A hand knob on a transformer's cover must shift the voltage taps of all three phases together. We want one sliding bar under the cover to do it, in oil, with the supply off.

From the bar's middle, at the centre tap:
- There are five positions, 18.85 apart, so it moves 37.7 each way and must stop there.
- The drive is an 18-tooth, module 2 pinion. Its upright axis is 122 along and 28.5 to one side.
- Four fixed guides, 16 thick, stand at ±176 and ±440 along.
- On the other side are the live studs, their faces at 14.5. At 0 and ±352 the bar carries a copper bridge, 27 x 12 x 8, pressed on them by a spring 8 across and 11 long.

The hand's force on the bar is 40 N. The phases are 10 kV apart and are tested with 75 kV impulses; the cover is earthed. We need 400 a year.

One bar touches all three phases, so a metal one would short them. I use phenolic laminate, which insulates, keeps its shape in oil and can be cut with teeth. Bar with rounded edges is sawn to length, milled and drilled; the teeth are milled too, gap by gap, with a module 2 rack cutter.

The section is 25 x 20. The length of 980 keeps each end 4 mm past its outer guide even at full travel, so it never drops out.

The teeth are module 2, and a step of 18.85 is exactly three of them. Nineteen gaps span 119 mm. At either end of travel 22 mm of teeth remain beyond the pinion's axis, and its tips need 12.

Three pockets, 27.3 x 12.3 and 8 deep, let the bridges float with 0.15 mm a side. Each bridge stands out 2 mm to meet the studs. Behind it an 8.5 mm seat, 17 deep from the face, holds the spring.

Two 6 mm holes take stop pins, 48.7 either side of the guide at -176. The pins meet that guide at 37.7 of travel.

The part in build123d (millimetres):

```python
"""Rack."""

from math import pi, radians, tan
from build123d import *

LIMB_PITCH = 352
KNOB_AT = (20, 122)
PIN_D = 6
MODULE = 2
TEETH = 18
BACKLASH = 0.2
TAP_STEP, TAPS = 60, 5
PITCH_R = MODULE * TEETH / 2
STUD_PITCH = PITCH_R * radians(TAP_STEP)
TAP_TRAVEL = STUD_PITCH * (TAPS - 1) / 2
RACK_L = 980
RACK_W = 25
RACK_H = 20
RACK_R = 3.2
RACK_GAPS = 19
RACK_PLAY = 0.15
BRIDGE_L = 27
BRIDGE_H = 12
BRIDGE_T = 8
BRIDGE_OUT = 2
BRIDGE_SPRING_L = 11
SPRING_SEAT_D, SPRING_SEAT_DEPTH = 8.5, BRIDGE_T - BRIDGE_OUT + BRIDGE_SPRING_L
GUIDE_YS = [-440, -176, 176, 440]
GUIDE_T = 16
STOP_PIN_YS = [GUIDE_YS[1] + s * (GUIDE_T / 2 + TAP_TRAVEL + PIN_D / 2) for s in (-1, 1)]


def outline(plane, corners):
    """A closed sketch through corners: (u, v), rounded (u, v, radius) or bevelled (u, v, size, chamfer)."""
    with BuildSketch(plane) as sketch:
        with BuildLine():
            Polyline(*[c[:2] for c in corners], close=True)
        make_face()
        for u, v, size, *bevelled in (c for c in corners if len(c) > 2):
            (chamfer if bevelled else fillet)(sketch.vertices().sort_by_distance((u, v, 0))[0], size)
    return sketch.sketch


pitch, slope, tip = pi * MODULE, tan(radians(20)), RACK_W / 2
mouth, root = (pitch / 2 + BACKLASH) / 2 + MODULE * slope, (pitch / 2 + BACKLASH) / 2 - 1.25 * MODULE * slope
gap = outline(Plane.XY, [(tip, mouth), (tip - 2.25 * MODULE, root), (tip - 2.25 * MODULE, -root), (tip, -mouth)])
with BuildPart() as part:
    with BuildSketch(Plane.XZ):
        RectangleRounded(RACK_W, RACK_H, RACK_R)
    extrude(amount=RACK_L / 2, both=True)
    with BuildSketch():
        with Locations((0, KNOB_AT[1])), GridLocations(0, pitch, 1, RACK_GAPS):
            add(gap)
    extrude(amount=RACK_H, both=True, mode=Mode.SUBTRACT)
    with BuildSketch(Plane.YZ.offset(-tip)):  # pockets for the bridges
        with GridLocations(LIMB_PITCH, 0, 3, 1):
            RectangleRounded(BRIDGE_L + 2 * RACK_PLAY, BRIDGE_H + 2 * RACK_PLAY, RACK_R + RACK_PLAY)
    extrude(amount=BRIDGE_T, mode=Mode.SUBTRACT)
    with BuildSketch(Plane.YZ.offset(-tip)):  # seats of their springs
        with GridLocations(LIMB_PITCH, 0, 3, 1):
            Circle(SPRING_SEAT_D / 2)
    extrude(amount=SPRING_SEAT_DEPTH, mode=Mode.SUBTRACT)
    with Locations(*[(0, y) for y in STOP_PIN_YS]):
        Hole(PIN_D / 2)

result = part.part
```
